This piece leads a drone's landing load from two crush pads into its pod's side walls. Datum: x forward from the wing's trailing edge, y left, z up from the belly.

- Pads: 48 long (x = 293 to 341), 13 wide, centred at y = ±32.5, tops at z = 39.5. Together they push up with 1,500 N.
- Pod inside: half width 42.5 at x = 276, 45 at x = 359; on the right 0.9 less above z = 12.7, up to x = 349. The floor rises from z = 0.9 in the middle to 1.4 at the walls, which it meets in corners of 7.1 radius.
- Above: a ledge on the left wall and the battery bay on the right, both at z = 47.1.
- In front: a bulkhead face at x = 359, with two spigots 6 long, each spanning y = 27.2 to 40 and z = 40.7 to 45.8. Its 0.8 lip lines the pod's walls for the last 5.
- Between the pads the camera mount, 46 wide, rises to z = 44 from x = 279 to 355.

Keep it light. 400 a year.

Only 7.5 mm of height is free between pads and battery bay, so the load goes into two box beams along the pod's walls, which leave the middle open for the mount. A 1.2 mm web joins them behind and a thin tie in front. The web has a 62 mm wide window to save weight.

The weak place is each beam's 1.1 mm floor. A pad presses with 750 / (48 × 13) = 1.2 MPa. Over a free span of 15.6 mm that bends the floor to about 6 × 1.2 × 15.6² / 12 / 1.1² = 120 MPa, far beyond printed nylon at about 48. A slanted 0.8 mm wall over the pad cuts the longest span to 9.3 mm and the stress to about 43 MPa. It also keeps the box square.

Closed beams with inner walls suit powder printing in PA12. The powder leaves by 4 mm holes in the web and by the open front ends, which then take the bulkhead's spigots.

CAD program (CadQuery, mm):

```python
"""Landing frame. Two box beams between a web and the front bulkhead lead a landing from the pads into the pod's walls."""

import math
import cadquery as cq

WALL = 1.0  # sintered pieces
SHELL = 0.9
DRAFT = 0.6  # degrees, on all that is moulded
SLANT = math.tan(math.radians(DRAFT))
BOND = 0.1  # glue line
PLAY = 0.3  # on the diameter or width of a seat in a sintered piece
LEAD_IN = 0.4
BELLY_Z = 114
TILT_Z = 36
CHORD = 250
FRONT_ROWS = [(165, 40, 0, 128, 8), (360, 46, 0, 128, 8)]
BAY_X0 = 165
BAY_X1 = 360
LIP = 5
LIP_T = 0.8
COVER, COVER_Z = (173, 90, 0.8), 59
PACK_X, PACK_Z = 261.5, 75  # the case stands high behind its cover, above the gimbal's stroke
CASE = (165, 53.6)
GIMBAL_X = 317
LANDING_PAD, LANDING_PAD_Y, LANDING_GAP = (48, 13, 32), 32.5, 1  # the mount has room to rise by 22
YOKE_T = 4.5
SILL_Y, SILL_T, SILL_REAR, SILL_SPIGOT = 26, 1.1, 41, 6  # box beams along the pod's walls take the pads
SILL_STRUT, SILL_STRUT_Y, SILL_OUTLET = 0.8, (33, 39), 4  # a slanted wall in each beam: its thickness, and y at floor and roof; the powder's way out
SILL_WEB, SILL_WINDOW = 1.2, (62, 3.5, 33.5, 14)  # the web behind the beams; its window's width, bottom, top and corner radius
CUP_Z = (53, 80)


def box_between(x, y, z):
    return (
        cq.Workplane("XY")
        .box(abs(x[1] - x[0]), abs(y[1] - y[0]), abs(z[1] - z[0]))
        .translate((sum(x) / 2, sum(y) / 2, sum(z) / 2))
    )


def stretch(rows, k, column):
    """How much a wall's thickness grows across the pod where that column of the rows slopes."""
    a, b = rows[max(k - 1, 0)], rows[min(k + 1, len(rows) - 1)]
    return math.hypot(1, (b[column] - a[column]) / (b[0] - a[0]))


def crowned(half, bottom, top, radius):
    """A section across the pod, whose top and bottom fall away from the middle by the draft."""
    side = [(half, bottom + half * SLANT), (half, top - half * SLANT)]
    rest = [(0, top), *[(-y, z) for y, z in side[::-1]], (0, bottom)]
    return cq.Sketch().polygon([*side, *rest, side[0]]).vertices("<X or >X").fillet(radius).reset()


def hull_section(rows, k, inset):
    x, half, bottom, top, radius = rows[k]
    half, bottom, top = half - inset * stretch(rows, k, 1), bottom + inset * stretch(rows, k, 2), top - inset * stretch(rows, k, 3)
    return crowned(half, bottom, top, radius - inset).moved(cq.Location((0, 0, x)))


def hull(rows, inset=0):
    """The pod's body through the rows, so much inside its skin."""
    sections = [hull_section(rows, k, inset) for k in range(len(rows))]
    return cq.Workplane("YZ").placeSketch(*sections).loft(ruled=True)


def window(x, width, z0, z1, radius=8):
    opening = cq.Sketch().rect(width, z1 - z0).vertices().fillet(radius).reset()
    return cq.Workplane("YZ", origin=(x, 0, (z0 + z1) / 2)).placeSketch(opening)


FLANK_ANGLE = math.atan2(FRONT_ROWS[1][1] - FRONT_ROWS[0][1], BAY_X1 - BAY_X0)
FLANK_Y = FRONT_ROWS[0][1] + (PACK_X - BAY_X0) * math.tan(FLANK_ANGLE)
SILL_Z = (CUP_Z[1] + LANDING_GAP + YOKE_T + LANDING_PAD[2] + TILT_Z - BELLY_Z, PACK_Z - CASE[1] / 2 - PLAY - SHELL)
COVER_PLACE = cq.Plane(  # on the pod's right side, at the battery's middle
    origin=(PACK_X, -FLANK_Y, COVER_Z),
    xDir=(math.cos(FLANK_ANGLE), -math.sin(FLANK_ANGLE), 0),
    normal=(-math.sin(FLANK_ANGLE), -math.cos(FLANK_ANGLE), 0),
)


def cover_ledge(grow=0):
    """The wall behind the battery's cover"""
    margin = 2 * (SHELL + LEAD_IN + grow)
    outline = cq.Sketch().rect(COVER[0] + margin, COVER[1] + margin).vertices().fillet(3).reset()
    return cq.Workplane(COVER_PLACE).placeSketch(outline).extrude(-(COVER[2] + BOND + SHELL + grow))


def sill_bores(rear, front, outer=FLANK_Y - 2 * SHELL - BOND - WALL):
    """The hollows of the landing frame's two beams."""
    right, left = [
        box_between((rear, front), (side * (SILL_Y + SILL_T), side * outer), (SILL_Z[0] + SILL_T, SILL_Z[1] - SILL_T))
        for side in (-1, 1)
    ]
    return right.union(left)


rear, front = GIMBAL_X - SILL_REAR, BAY_X1 - WALL - BOND
hollows = (
    sill_bores(rear, front - SILL_SPIGOT - 2, outer=CHORD)
    .intersect(hull(FRONT_ROWS, SHELL + BOND + WALL))
    .cut(cover_ledge(BOND + WALL))
    .union(sill_bores(front - 2 * SILL_SPIGOT, front))
)
# over its pad a slanted wall props each beam's floor and keeps the box square
strut_y, strut_z = SILL_STRUT_Y[1] - SILL_STRUT_Y[0], SILL_Z[1] - SILL_Z[0] - SILL_T
for side in (-1, 1):
    strut = (
        cq.Workplane("YZ", origin=(GIMBAL_X, side * sum(SILL_STRUT_Y) / 2, sum(SILL_Z) / 2))
        .slot2D(math.hypot(strut_y, strut_z) + SILL_STRUT, SILL_STRUT, side * math.degrees(math.atan2(strut_z, strut_y)))
        .extrude(LANDING_PAD[0] / 2, both=True)
    )
    hollows = hollows.cut(strut)

beams = box_between((rear - SILL_WEB, rear), (-CHORD, CHORD), (0, SILL_Z[1]))
for side in (-1, 1):
    beams = beams.union(box_between((rear, front), (side * SILL_Y, side * CHORD), SILL_Z))
beams = (
    beams
    .union(box_between((front - WALL, front), (-SILL_Y, SILL_Y), SILL_Z))  # a tie between their front ends
    .union(box_between((rear, rear + 2), (-SILL_Y, SILL_Y), (SILL_Z[1] - SILL_WEB, SILL_Z[1])))  # and a flange on the web
    .cut(window(rear, *SILL_WINDOW).extrude(-SILL_WEB))
    .cut(hollows)
    .intersect(hull(FRONT_ROWS, SHELL + BOND))
    .cut(cover_ledge(BOND))
)
for side in (-1, 1):  # room for the bulkhead's lip
    beams = beams.cut(
        box_between((front - LIP, front), (side * (FRONT_ROWS[1][1] - SHELL - LIP_T - LEAD_IN), side * CHORD), (0, PACK_Z))
    )
outlets = (  # ways out for the powder
    cq.Workplane("YZ", origin=(rear, 0, sum(SILL_Z) / 2))
    .rarray(2 * LANDING_PAD_Y + 2, 1, 2, 1)
    .circle(SILL_OUTLET / 2)
    .extrude(-SILL_WEB)
)

result = beams.cut(outlets)
```
